On a pedestrian truck the tiller is hinged on a steel swivel plate that turns on top of the body. This cover hides the plate's front part, a gas spring and two steel ears, and keeps fingers out. Measure from the steering axis (x toward the operator) and from the plate's top face.

- Fixing points: M6 threads in the plate at x = 20, y = ±60.
- Plate: 12 mm thick, up to 152 mm wide, starting at x = -80.
- Ears: 82 mm over their outsides, from x = -62. They are 34 mm high as far as x = 60 and rise to 60 mm at x = 95.
- The tiller's foot swings in from behind as far as x = 86, 60 mm wide and up to 70 mm high.
- The body's top lies 18 mm below the plate's top face. The cover turns 90° each way over it and must stay within a 170 mm radius.
- It takes knocks from hands and boxes, indoors.
- 300 a year.

The cover has to be closed in front and open below and behind, where the tiller swings in. It is injection-moulded in ABS with one 2.5 mm wall, which thins to about 2 mm where the nose slopes.

The fixing decides the process. The screws sit on the plate under a sloping roof, so each needs a well 14 mm wide and about 65 mm deep. Sheet would tear or thin out if it were vacuum-formed that deep. Each well's floor rests on the plate, with a 6.6 mm hole for the screw, and its sides taper so that the core pulls out.

The foot is about 210 mm wide and hangs 10 mm below the plate's top face. This hides most of the plate's edge and leaves 8 mm above the body. The roof rises toward the tiller to about 92 mm, over the ears and the swinging foot. The sides lean inward for draft, and the shoulders are rounded.

The model, in FreeCAD:

```python
"""Cowl. x and y start at the steering axis, z at the floor: the plate's top face is at z = 868."""

import math

import FreeCAD as App
import Part
from FreeCAD import Vector

SWIVEL_Z = 856
SWIVEL_T = 12
SHELL = 2.5
COWL_SCREWS = [(20, -60), (20, 60)]
COWL_ROWS = [(-135, 35, 872, 18, 886), (-70, 82, 886, 38, 927), (10, 105, 888, 48, 946), (60, 101, 888, 50, 958), (98, 88, 888, 50, 960)]


def outline(x, points):
    """A closed outline in y, z at x; a third number rounds that corner."""
    corners = [Vector(x, p[0], p[1]) for p in points]
    count = len(corners)
    starts, arcs, ends = [], [], []
    for i, corner in enumerate(corners):
        r = points[i][2] if len(points[i]) > 2 else 0
        if not r:
            starts.append(corner)
            arcs.append(None)
            ends.append(corner)
            continue
        before = (corners[i - 1] - corner).normalize()
        after = (corners[(i + 1) % count] - corner).normalize()
        half_angle = before.getAngle(after) / 2
        setback = r / math.tan(half_angle)
        start = corner + before * setback
        end = corner + after * setback
        middle = corner + (before + after).normalize() * (r / math.sin(half_angle) - r)
        starts.append(start)
        arcs.append(Part.Arc(start, middle, end).toShape())
        ends.append(end)

    edges = []
    for i in range(count):
        if arcs[i]:
            edges.append(arcs[i])
        edges.append(Part.LineSegment(ends[i], starts[(i + 1) % count]).toShape())
    return Part.Wire(edges)


def well(at, floor, d, inset):
    """A screw well, sunk from outside into a moulding; inset by the wall, it is its back."""
    return Part.makeCone(d / 2 + inset, d / 2 + inset + 2, 100, Vector(*at, floor - inset))


def cowl_body(inset):
    foot_z = SWIVEL_Z + 2
    wires = []
    for x, foot, shoulder, ridge, top in COWL_ROWS:
        half = [(foot - inset, foot_z), (foot - 1.5 - inset, shoulder - inset / 2, 9 - inset), (ridge - inset / 2, top - inset, 14 - inset)]
        wires.append(outline(x, half + [(-y, z, *r) for y, z, *r in half[::-1]]))
    p = Part.makeLoft(wires, True, False, False, 8)

    # the leaning ends: "back" is the closed nose, "front" the open end at the tiller
    back = COWL_ROWS[0][0] + 1 + inset
    front = COWL_ROWS[-1][0] - 3 + inset
    low, high = -50, 200
    profile = Part.makePolygon([
        Vector(back + 0.04 * low, -200, foot_z + low),
        Vector(front - 0.05 * low, -200, foot_z + low),
        Vector(front - 0.05 * high, -200, foot_z + high),
        Vector(back + 0.04 * high, -200, foot_z + high),
        Vector(back + 0.04 * low, -200, foot_z + low),
    ])
    ends = Part.Face(profile).extrude(Vector(0, 400, 0))
    p = p.common(ends)

    for at in COWL_SCREWS:
        p = p.cut(well(at, SWIVEL_Z + SWIVEL_T + SHELL, 14, inset))
    return p


holes = [
    Part.makeCylinder(6.6 / 2, SHELL, Vector(*at, SWIVEL_Z + SWIVEL_T))
    for at in COWL_SCREWS
]

result = cowl_body(0).cut(cowl_body(SHELL))
for hole in holes:
    result = result.cut(hole)
Part.show(result)
```
